In the housing of a scanner's mirror spindle, something must back up the rear bearing and set the motor's stator in its place. The housing's 38 mm bore starts at a shoulder; the bearing's 22 mm outer ring is glued in, ends 0.2 mm below that shoulder and is pushed toward it by a 30 N spring. The stator, 38 mm across with windings inside 33 mm, must begin 9.8 mm above the shoulder and is glued into the same bore, while a 13 mm spacer turns through the middle at 3,000 rpm. 150 a year.

The glue holds the bearing where the spring has preloaded it, and this ring is the second line: if the glue lets go, the bearing can move only 0.2 mm toward the motor. That gap also keeps the ring from pressing on the bearing and changing its preload.

It is a plain turned ring of 6061-T6, 37.9 mm across, so it drops into the bore by hand. Its length of 9.8 mm is the stator's distance from the shoulder. It needs no screws, since it lies trapped between the shoulder and the glued stator.

At the bearing end a 3 mm web reaches in to 18.4 mm. Inside its chamfered edge it covers the outer ring by 1.3 mm all round, and it stays 2.7 mm clear of the turning spacer. Above the web the bore opens to 33 mm, which leaves the windings free and a wall of 2.45 mm, whose chamfered end stops the stator's rim.

CAD program (build123d, mm):

```python
"""Bearing cap. z runs along the spindle toward the motor; the housing's shoulder, where the cap's web rests, is at z = 59.2."""

from typing import NamedTuple
from build123d import *

UNDER_TOP = (Align.CENTER, Align.CENTER, Align.MAX)
PITCH = {2.5: 0.45, 3: 0.5, 4: 0.7, 5: 0.8, 6: 1}
LEAD = 0.5


class Turned(NamedTuple):
    """A round piece along z: contours as (diameter, z) points, grooves and inner reliefs as (diameter, from, to)."""
    outside: list
    inside: list = ()
    grooves: list = ()
    reliefs: list = ()


def stepped(*row, lead=LEAD, bore=False, sharp=None):
    """The contour z, diameter, z, diameter, ..., z, with a lead-in chamfer on each outside corner but the one at level sharp."""
    levels, sizes, sign, points = row[0::2], row[1::2], -1 if bore else 1, []
    for k, d in enumerate(sizes):
        first, last = (min(lead, max(sign * (d - sizes[n]), 0) / 6) if 0 <= n < len(sizes) else lead for n in (k - 1, k + 1))
        first, last = (round(c, 1) if c >= 0.25 and z != sharp else 0 for c, z in ((first, levels[k]), (last, levels[k + 1])))
        points += [(d - 2 * sign * first, levels[k]), (d, levels[k] + first)][not first:]
        points += [(d, levels[k + 1] - last), (d - 2 * sign * last, levels[k + 1])][:1 + bool(last)]
    return points


SPINDLE_BEARING = (10, 22, 6)  # 6900
SPINDLE_D, SPINDLE_BORE, SPINDLE_BEARING_W = SPINDLE_BEARING
SPINDLE_BEARING_Z = 33
SPINDLE_SPACER_L = 14
REAR_BEARING_Z = SPINDLE_BEARING_Z + SPINDLE_BEARING_W + SPINDLE_SPACER_L
WAVE_BORE = 18.4
FLOAT = 0.2
BEARING_CAP_Z = REAR_BEARING_Z + SPINDLE_BEARING_W + FLOAT
MAGNET_Z = REAR_BEARING_Z + SPINDLE_BEARING_W + SPINDLE_SPACER_L
STATOR_D = 38
END_TURNS = 4
STATOR_Z = MAGNET_Z - END_TURNS
BEARING_CAP_WEB, WINDING_ROOM = 3, 33
BEARING_CAP = Turned(stepped(BEARING_CAP_Z, STATOR_D - 0.1, STATOR_Z), stepped(BEARING_CAP_Z, WAVE_BORE, BEARING_CAP_Z + BEARING_CAP_WEB, WINDING_ROOM, STATOR_Z, bore=True))


def half_section(turned):
    """What a turned piece is revolved from."""
    out = [(d / 2, z) for d, z in turned.outside]
    back = [(d / 2, z) for d, z in reversed(turned.inside)] or [(0, out[-1][1]), (0, out[0][1])]
    reach = max(r for r, _ in out)
    with BuildSketch(Plane.XZ) as section:
        Polygon(*out, *back, align=None)
        for d, z0, z1 in turned.grooves:
            with Locations((d / 2, z0)):
                Rectangle(reach, z1 - z0, align=Align.MIN, mode=Mode.SUBTRACT)
        for d, z0, z1 in turned.reliefs:
            with Locations((0, z0)):
                Rectangle(d / 2, z1 - z0, align=Align.MIN, mode=Mode.SUBTRACT)
    return section.sketch


def drill(*patterns):
    """Sinks these holes into the piece that is being built."""
    for holes in patterns:
        with Locations(*[Plane(p, z_dir=-Vector(holes.way)) for p in holes.places]):
            Cylinder(holes.d / 2, holes.depth, align=UNDER_TOP, mode=Mode.SUBTRACT)
            if holes.drilled > holes.depth:
                Cylinder((holes.d - PITCH[holes.d]) / 2, holes.drilled, align=UNDER_TOP, mode=Mode.SUBTRACT)
            if holes.sink:
                Cone(holes.d / 2, holes.sink / 2, (holes.sink - holes.d) / 2, align=UNDER_TOP, mode=Mode.SUBTRACT)


def make_turned(turned, *holes):
    with BuildPart() as piece:
        revolve(half_section(turned), Axis.Z)
        drill(*holes)
    return piece.part


result = make_turned(BEARING_CAP)
```
